Each wing of a drone slides onto a main tube, and a second, smaller member 120 mm behind it must stop the wing from twisting. Distances are from the aircraft's centre line. In the body, 12.2 mm holes in 3 mm plywood frames at 50 to 53 and 177 to 180 mm hold the member for good. In the wing it enters a 12.2 mm hole at 180 to 183 mm and a 12.3 mm bore from 277 to 300 mm. A vertical M3 screw at 287 mm must lock the wing on. Up to 200 N passes up or down at the joint. The build needs 80 a year.

The load crosses from one plywood frame to the next almost directly, so the member works mainly in shear. A 12 × 1 mm tube of 6061-T6 has 35 mm² of section: 200 N makes about 6 MPa on average. A solid bar would add mass for nothing.

Stock tube is sawn to 252 mm, from 46 to 298 mm. That takes it 4 mm past the inner frame and stops it 2 mm short of the bore's end. Against the 12.2 mm hole it has 0.2 mm of play, so the wing slides on by hand.

A 3.4 mm cross hole at 287 mm, drilled in a jig, takes the locking screw and leaves 11 mm to the tube's end. The tube is bonded into the body while its own wing is screwed to it, so the hole stays in line.

The model, in FreeCAD:

```python
"""Rear joiner. Bonded into the body while its own wing is offered up and screwed to it, so that the hole stays in line."""

import FreeCAD as App
import Part
from FreeCAD import Vector

REAR_D = 12
REAR_WALL = 1
REAR_FROM = 46
REAR_REACH = 298
LOCK_Y = 287


def make_tube(outside, bore, length):
    start = Vector(0, -length / 2, 0)
    along = Vector(0, 1, 0)
    tube = Part.makeCylinder(outside / 2, length, start, along)
    return tube.cut(Part.makeCylinder(bore / 2, length, start, along))


joiner = make_tube(REAR_D, REAR_D - 2 * REAR_WALL, REAR_REACH - REAR_FROM)
joiner = joiner.translated(Vector(0, (REAR_FROM + REAR_REACH) / 2, 0))
joiner = joiner.cut(Part.makeCylinder(1.7, 2 * REAR_D, Vector(0, LOCK_Y, -REAR_D)))

result = joiner
Part.show(result)
```
